Behind the camera cage of a quadcopter frame each side has an open triangle through which grass can reach the camera's leads. A light screen is to fill it. It carries no load and should need no screws.

The screen stands upright, lengthwise. Datum: y from the board stack's centre, nose negative; z from the floor plate's top, mm.

- Floor plate: 2.5 thick, with a slot 2.2 wide and 12.2 long over its round ends, centred at y -46.
- Cage: its rear edge slopes from (-58.5, 0) to (-37, 21.5), with a groove 2.2 wide and 1.3 deep, which keeps its full depth to 25.5 up the slope and then runs out in a 4 mm radius, ending at 28.5. From the top of the slope the cage's underside runs level at z 21.5 to y -32.3; the inner corner has a 3.5 radius. The cage goes on last, from above.
- A standoff's surface begins at y -29.9.
- A deck, top at z 8.5, and the arm under it begin at y -32.

3,000 a year; the first lot comes from sheet in store.

With no load to carry, 2 mm sheet is enough, and it fits the 2.2 mm slot and groove. The fitting lot is routed from phenolic laminate in store.

The neighbours hold the screen without a screw. A tab 10 mm long drops 2.3 mm into the floor slot and stays above the plate's underside. The sloping edge reaches 1 mm into the cage's groove. The top ends at z 21.2, 0.3 mm under the cage, so once the cage is down the screen cannot lift.

A router leaves round inner corners, which would keep the tab from seating. Reliefs of 2.1 mm at its roots let the shoulders sit on the floor. The upper front corner is cut back to miss the groove's end and the cage's 3.5 mm radius.

The rear edge stays at y -33 beside the deck, then steps back to -30.2 above it, just short of the standoff. The plate is left solid, at about 1.1 g in phenolic. Five windows would lighten it to a lattice but save less than 0.5 g, and even the smallest would pass a 3.7 mm rod, so single blades could poke through to the leads.

The model, in CadQuery:

```python
"""Side plate, drawn flat: x is the brief's y and y is its z; the thickness runs up from 0."""

import cadquery as cq

SIDE_T = 2
RELIEF_D = 2.1  # reliefs at the tab's roots
SIDE_EDGE = [(-59.9, 0, 0.4), (-51, 0, 0), (-51, -2.3, 0.4), (-41, -2.3, 0.4), (-41, 0, 0), (-33, 0, 0.5), (-33, 9, 1.05),
             (-30.2, 9, 0.5), (-30.2, 21.2, 0.5), (-36.8, 21.2, 0.5), (-39.2, 18.8, 0.8), (-41.1, 18.8, 0.5)]
TAB_Y = -46
TAB_L = 10

plate = cq.Workplane("XY").polyline([(x, y) for x, y, _ in SIDE_EDGE]).close().extrude(SIDE_T)
for x, y, radius in SIDE_EDGE:
    if radius:
        plate = plate.edges(cq.selectors.NearestToPointSelector((x, y, SIDE_T / 2))).fillet(radius)

# reliefs at the tab's roots
reliefs = (
    cq.Workplane("XY")
    .pushPoints([(TAB_Y + side * (TAB_L + RELIEF_D) / 2, -RELIEF_D / 4) for side in (-1, 1)])
    .circle(RELIEF_D / 2)
    .extrude(SIDE_T)
)

result = plate.cut(reliefs)
```
